This spring cushions heel strike in a prosthetic foot and should give at least 5 mm under the full 1,000 N on the heel; 200 are needed a year. Measure x forward from the shin's axis and z up from the floor. Above it lies the forefoot spring, 38 mm wide, with a flat underside at z = 64 from x = −42 to −10, which slopes down to the toe ahead of x = 20; two M8 bolts at x = −31, y = ±9 reach 7.5 mm below that face. Below it lies a smooth acetal plate, 38 mm wide, with its top at z = 11.8. The heel end must be free to slide on that plate, and the load enters near x = −45. Behind that point the foot's shell leaves a slot only 2.8 mm high and 38.6 mm wide, which ends at x = −54. A foam block will be cut to fill the spring's inside.

The spring has 52 mm of height and little length, so it runs forward from the bolts, bows round at x = 14 and comes back to the heel. That C shape gives a long bending path.

The moment is greatest at the bow: 1,000 N × 57 mm = 57 N·m. On 38 × 4 mm (101 mm³) that is 563 MPa, which calls for alloy steel tempered to a spring's hardness. The leaf is 3.5 mm thick at the root, where the lever is shorter, and 2.2 mm at the tip, which leaves 0.6 mm in the shell's slot. I estimate 6 mm of give, still to be tested.

At the bolts the leaf thickens to 8 mm and is tapped M8, so no loose nuts are needed. An R12 bend lets the tip slide without digging into the acetal.

The side view is constant across the width, so it is milled from a block in one profile and the holes are drilled in a jig.

CAD program (FreeCAD, mm):

```python
"""Heel leaf. It bows forward, away from the heel; its tip slides on the base leaf, so that each leaf springs by itself."""

import math
import FreeCAD as App
import Part
from FreeCAD import Vector

LEAF_W = 38
BASE_LEAF_Z = 7
BASE_LEAF_T = 4.76
LEAF_ROOT_Z, LEAF_ROOT_X, LEAF_BOLT = 70, (-42, -10), (-31, 9)
FORE_LEAF_T = (6, 5.1, 2.7)
HEEL_LEAF_T, HEEL_BOW_X, HEEL_BOW_R = (3.5, 4, 2.2), 14, 19  # at the root, the bow and the tip
HEEL_NUT_T, HEEL_NUT_X, HEEL_KNEE_Z, HEEL_TIP_X = 8, -23, 30, (-48, -42)

Z = Vector(0, 0, 1)
HAND = (-1, 1)  # outer side, inner side


def outline(corners, y):
    """A face across the y axis, through corners (x, z) or (x, z, radius)."""
    points = [Vector(c[0], y, c[1]) for c in corners]
    ends, arcs = [], []
    for k, c in enumerate(corners):
        p = points[k]
        if len(c) == 2:
            ends.append((p, p))
            arcs.append(None)
            continue
        a = (points[k - 1] - p).normalize()
        b = (points[(k + 1) % len(points)] - p).normalize()
        half = a.getAngle(b) / 2
        start, end = p + a * (c[2] / math.tan(half)), p + b * (c[2] / math.tan(half))
        middle = p + (a + b).normalize() * (c[2] / math.sin(half) - c[2])
        ends.append((start, end))
        arcs.append(Part.Arc(start, middle, end).toShape())
    edges = []
    for k, arc in enumerate(arcs):
        if arc:
            edges.append(arc)
        edges.append(Part.LineSegment(ends[k][1], ends[(k + 1) % len(ends)][0]).toShape())
    return Part.Face(Part.Wire(edges))


TAB_Z = BASE_LEAF_Z + BASE_LEAF_T
FORE_ROOT_Z = LEAF_ROOT_Z - FORE_LEAF_T[0]
LEAF_BOLTS = [(LEAF_BOLT[0], s * LEAF_BOLT[1]) for s in HAND]
# M8 threads, right through the nut
HEEL_LEAF_HOLES = [Part.makeCylinder(8 / 2, HEEL_NUT_T + 2.5, Vector(*at, FORE_ROOT_Z), -Z) for at in LEAF_BOLTS]


def heel_bow():
    """The inside of the heel leaf, from its tip to its root."""
    (root, bow, tip), inner = HEEL_LEAF_T, HEEL_BOW_X - HEEL_LEAF_T[1]
    return [
        (HEEL_TIP_X[1], TAB_Z + tip, 8),
        (inner, HEEL_KNEE_Z + 2.7, HEEL_BOW_R - 3.5),
        (inner, FORE_ROOT_Z - root, HEEL_BOW_R - 3.5),
        (HEEL_NUT_X + 5, FORE_ROOT_Z - root, 8),
        (HEEL_NUT_X, FORE_ROOT_Z - HEEL_NUT_T, 2),
    ]


profile = outline([
    (LEAF_ROOT_X[0], FORE_ROOT_Z),
    (HEEL_BOW_X, FORE_ROOT_Z, HEEL_BOW_R),
    (HEEL_BOW_X, HEEL_KNEE_Z, HEEL_BOW_R),
    (HEEL_TIP_X[1], TAB_Z, 12),
    (HEEL_TIP_X[0], TAB_Z, 1),
    (HEEL_TIP_X[0], TAB_Z + HEEL_LEAF_T[2], 1),
    *heel_bow(),
    (LEAF_ROOT_X[0], FORE_ROOT_Z - HEEL_NUT_T),
], -LEAF_W / 2)
leaf = profile.extrude(Vector(0, LEAF_W, 0))
for hole in HEEL_LEAF_HOLES:
    leaf = leaf.cut(hole)

result = leaf
Part.show(result)
```
